A chain pulley at the top of a stacker's mast runs on a pin that sticks out sideways. This part holds the pin under the mast's head plate.

- Datum: the pulley's axis; x is measured from the truck's middle.
- Head plate: its underside is 52 above the axis.
- Pulley: 32 wide, its middle at x 283.
- Pin: its root is 36 in diameter and 25 long, pressed in and secured for good from the inner side.
- A rib 12 thick links left and right brackets. It ends at x 239, from 20 to 32 behind the axis, and hangs from the head plate to 18 below the axis.
- Load: 20 kN downward at the pulley's middle.
- Room: a cylinder barrel reaches x 225.
- 400 a year, indoors.

The pulley overhangs, so bending decides. From its middle to the plate's middle is 31.5 mm: 20 kN × 31.5 = 630 Nm. A plate 64 wide and 25 thick has 6,667 mm³, which gives 95 MPa above the pin, plus 13 MPa of plain pull. That is before the rib helps, and S355 has ample reserve.

Those 25 mm also match the pin's root, so the pin is held over its full length. From x 239 the plate reaches 264, which leaves 3 mm to the pulley.

It is laser-cut with a straight top edge for the weld to the head plate. The 36 mm seat is bored afterwards, since a press fit needs a truer hole than the laser leaves.

The lower corners differ. The front one is rounded by 28; the rear one only by 14, so its curve begins where the rib ends and the rib has full metal behind it.

The model, in FreeCAD:

```python
"""Pulley bracket, drawn as the right one. The origin is on the pulley's axis, in the plate's inner face, 239 from the truck's middle; y runs to the rear, z up."""

import FreeCAD as App
import Part
from FreeCAD import Vector

RIGHT = Vector(1, 0, 0)
HEAD_Z = 2062
BRACKET_HALF = 32
HEAD_PULLEY = (342, 2010)
PIN_SEAT = 36
PIN_PLATE_T = 25

rise, half = HEAD_Z - HEAD_PULLEY[1], BRACKET_HALF
bracket = Part.makeBox(PIN_PLATE_T, 2 * half, rise + half, Vector(0, -half, -half))
for y, z, radius in [(-half, -half, 28), (half, -half, 14)]:
    corner = Vector(PIN_PLATE_T / 2, y, z)
    bracket = bracket.makeFillet(radius, [e for e in bracket.Edges if e.CenterOfMass.distanceToPoint(corner) < 0.01])
bracket = bracket.cut(Part.makeCylinder(PIN_SEAT / 2, PIN_PLATE_T, Vector(0, 0, 0), RIGHT))

result = bracket
Part.show(result)
```
